Each turret of a punch press is turned by a roller chain, through a wheel on the end of its hub. Distances are from the hub's end face, outward.

- Hub: 220 mm outside diameter, with four M12 threads on a 186 mm circle in its end face.
- Chain 16B: pitch 25.4, rollers 15.88, inner width 17.02 mm. Its middle plane lies 5 mm beyond the end face.
- The driving sprocket has 19 teeth and must turn three times as fast as the turret.
- The wheel also houses the turret's shaft seal, 150 mm outside and 12 mm wide, at 1 to 13 mm.
- Turret speed is 27 rpm. If one turret sticks, the drive's full peak of 2,000 N·m passes through its wheel.
- Two per machine, 120 a year.

A ratio of three to one from 19 teeth gives 57 teeth, on a pitch circle of 461 mm. The peak torque then puts 2,000/0.2305 = 8.7 kN on the chain.

The wheel is a flat ring of 16 mm C45. The laser cuts it out complete with its teeth, so no gear cutting is needed; its bores are turned and its screw holes drilled afterwards. At 16 mm it runs inside the 17.02 mm chain with half a millimetre on each side. The laser leaves the teeth with square edges, and a chain that comes in slightly out of line would catch on them. So a bevel is turned on both sides of the teeth, 3 mm deep at the tips and running out 12 mm further in. The tips are then 10 mm wide, and the chain has 3.5 mm on each side as it comes in.

Centred on the chain, the plate reaches from 3 mm behind the hub's end face to 13 mm beyond it. Both ends are used. The 3 mm behind are turned to 220.05 mm and centre the wheel on the hub, with a small lead-in. The 13 mm beyond hold the 12 mm seal in a 150 mm bore, which saves a separate seal housing. A sharp mouth on this bore would cut the seal as it is pressed in, so it has a lead-in 1.5 mm long, at 18 degrees to the axis. That leaves the seal 10.5 mm of full bore.

Four M12 screws carry the torque: 2,000/0.093 = 21.5 kN at their circle, or 5.4 kN each.

The model, in CadQuery:

```python
"""Turret sprocket.

z runs outward from the hub's foot; the hub's end face is at z = 130.
"""

from math import cos, pi, radians, sin, tan
import cadquery as cq

CLEARANCE = {4: 4.5, 5: 5.5, 6: 6.6, 8: 9, 10: 11, 12: 13.5, 16: 17.5, 24: 26}
HUB_D, HUB_HEIGHT = 220, 130
TURRET_SEAL = (115, 150, 12)
CHAIN_PITCH = 25.4
CHAIN_ROLLER = 15.88
WHEEL_TEETH = 57
CHAIN_Z = 135
TOOTH_BEVEL = (3, 12)  # depth at the tips, and how far in it runs out
SEAL_LEAD_IN = (0.5, 1.5)  # width and length: 18 degrees to the axis


def span(size, middle=0):
    return (middle - size / 2, middle + size / 2)


def polar(r, angle):
    return (r * cos(angle), r * sin(angle))


def turned(points):
    """A profile of (radius, z) revolved about z."""
    return cq.Workplane("YZ").polyline(points).close().revolve(360, (0, 0, 0), (0, 1, 0))


def sprocket_radius(teeth, pitch):
    return pitch / 2 / sin(pi / teeth)


def sprocket_flare(teeth):
    """Few teeth need wide gaps for the rollers to swing in."""
    return radians(max(25, 180 / teeth + 14))


def sprocket_teeth(teeth, pitch, roller, z):
    """A toothed disc with a gap at +y; bevels on both sides lead the chain onto its teeth."""
    r, seat, flare = sprocket_radius(teeth, pitch), 0.505 * roller, sprocket_flare(teeth)
    x, y = polar(seat, -flare)
    plane = cq.Workplane("XY", origin=(0, 0, z[0]))
    gap = (
        plane.moveTo(-x, r + y)
        .threePointArc((0, r - seat), (x, r + y))
        .lineTo(x + roller * tan(flare), r + y + roller)
        .lineTo(-x - roller * tan(flare), r + y + roller)
        .close()
        .extrude(z[1] - z[0])
        .val()
    )
    tip, (depth, run) = round(2 * r + 0.8 * roller) / 2, TOOTH_BEVEL
    disc = turned([(0, z[0]), (tip - run, z[0]), (tip, z[0] + depth), (tip, z[1] - depth), (tip - run, z[1]), (0, z[1])])
    gaps = [gap.rotate((0, 0, 0), (0, 0, 1), 360 * k / teeth) for k in range(teeth)]
    return cq.Workplane(obj=disc.val().cut(*gaps))


face, back = span(16, CHAIN_Z)
front = cq.Workplane("XY", origin=(0, 0, face))

# lead-in for the turret's hub
lead_in = turned([(HUB_D / 2, face), (HUB_D / 2 + 0.75, face), (HUB_D / 2, face + 0.75)])

# the seal's bore, with the lead-in at its mouth
seal_r, (widening, length) = TURRET_SEAL[1] / 2, SEAL_LEAD_IN
seal_bore = turned([(0, face), (seal_r, face), (seal_r, back - length), (seal_r + widening, back), (0, back)])

result = (
    sprocket_teeth(WHEEL_TEETH, CHAIN_PITCH, CHAIN_ROLLER, (face, back))
    .cut(seal_bore)
    .cut(front.circle((HUB_D + 0.05) / 2).extrude(HUB_HEIGHT - face))
    .cut(lead_in)
    .cut(front.polarArray(186 / 2, 0, 360, 4).circle(CLEARANCE[12] / 2).extrude(back - face))
)
```
